This tray carries the electronics in the rear of a drone's body and ties the tail's bending load into the body sides. Datum: front face of the rear frame x = 0 (forward), centreline y = 0.

- It fits between the rear frame and x = 124, and between side panels whose inner faces are at y = ±75.
- The sides are 3 mm thick, with slots 3.2 mm high from x = 18.9 to 39.1 and from 84.9 to 105.1.
- On top: a flight controller with M3 holes on a 30.5 mm square centred at (62, 0); a receiver, 36 x 20 mm, at (62, -52); a radio, 50 x 24 mm, at (77, 52), long sides along x.
- The rear frame pushes or pulls along x with 235 N in all, shared between y = ±25.

Keep it light. Five a year.

The 235 N decides the rear edge. Each half, 118 N, acts about 50 mm from the side panel, which makes 5.9 N m in the tray's own plane. I leave a solid strip 28 mm deep across the rear. In 3 mm plywood its section modulus is 3 x 28² / 6 = 392 mm³, so the stress is 15 MPa. Half the depth would give 60 MPa, which leaves plywood little or no margin.

Ahead of that strip only the seats of the electronics need material. Five windows with 5 mm corners remove the rest, and their edges stay clear of the receiver and the radio. There is also a 22 mm hole under the controller.

The controller's four holes are 4.2 mm, to take M3 blind nuts from below, so its screws can be undone from above. Two tabs a side, 20 mm long, fill the slots with 0.1 mm of play and locate the tray for gluing. The shape is flat throughout, so a laser cuts it in one pass without tooling.

The part in CadQuery (millimetres):

```python
"""Avionics tray, seen from above: x forward, y to the left. The rear frame's front face, x = 0 in the brief, is at x = -147 here."""

import cadquery as cq

PLY = 3
BALSA = 3
POD_HALF = 81
POD_END = 150
LID_SEAM = -20
SIDE_OUT = POD_HALF - BALSA
SIDE_IN = SIDE_OUT - PLY
MID_FRAME = LID_SEAM - PLY
BOOM_BEAM = 28  # depth of the solid strip across the rear, which takes the tail's load
REAR_TABS = ((-128, -108), (-62, -42))
CONTROLLER_X = -85
CONTROLLER_HOLES = 30.5
BLIND_NUTS = {3: (4.2, 9, 2.8), 4: (5.5, 15, 5.5)}  # barrel, flange, length; M4 as DIN 1624


def pane(x0, x1, y0, y1, radius=0):
    body = (
        cq.Workplane("XY")
        .center((x0 + x1) / 2, (y0 + y1) / 2)
        .rect(abs(x1 - x0), abs(y1 - y0))
        .extrude(PLY)
    )
    return body.edges("|Z").fillet(radius) if radius else body


def tray(x0, x1, tabs):
    body = pane(x0, x1, -SIDE_IN, SIDE_IN)
    for a, b in tabs:
        body = body.union(pane(a, b, -SIDE_OUT, SIDE_OUT))
    return body


controller = cq.Workplane("XY", origin=(CONTROLLER_X, 0, 0))

deck = tray(-POD_END + PLY, MID_FRAME, REAR_TABS)
deck = deck.cut(
    controller.rarray(CONTROLLER_HOLES, CONTROLLER_HOLES, 2, 2).circle(BLIND_NUTS[3][0] / 2).extrude(PLY)
)
deck = deck.cut(controller.circle(22 / 2).extrude(PLY))
aft = BOOM_BEAM + PLY - POD_END
for window in ((-61, -29, -70, 35), (aft, -66, -40, -23), (aft, -66, 23, 38), (aft, -99, 44, 69), (-41, -29, 41, 69)):
    deck = deck.cut(pane(*window, 5))

result = deck
```
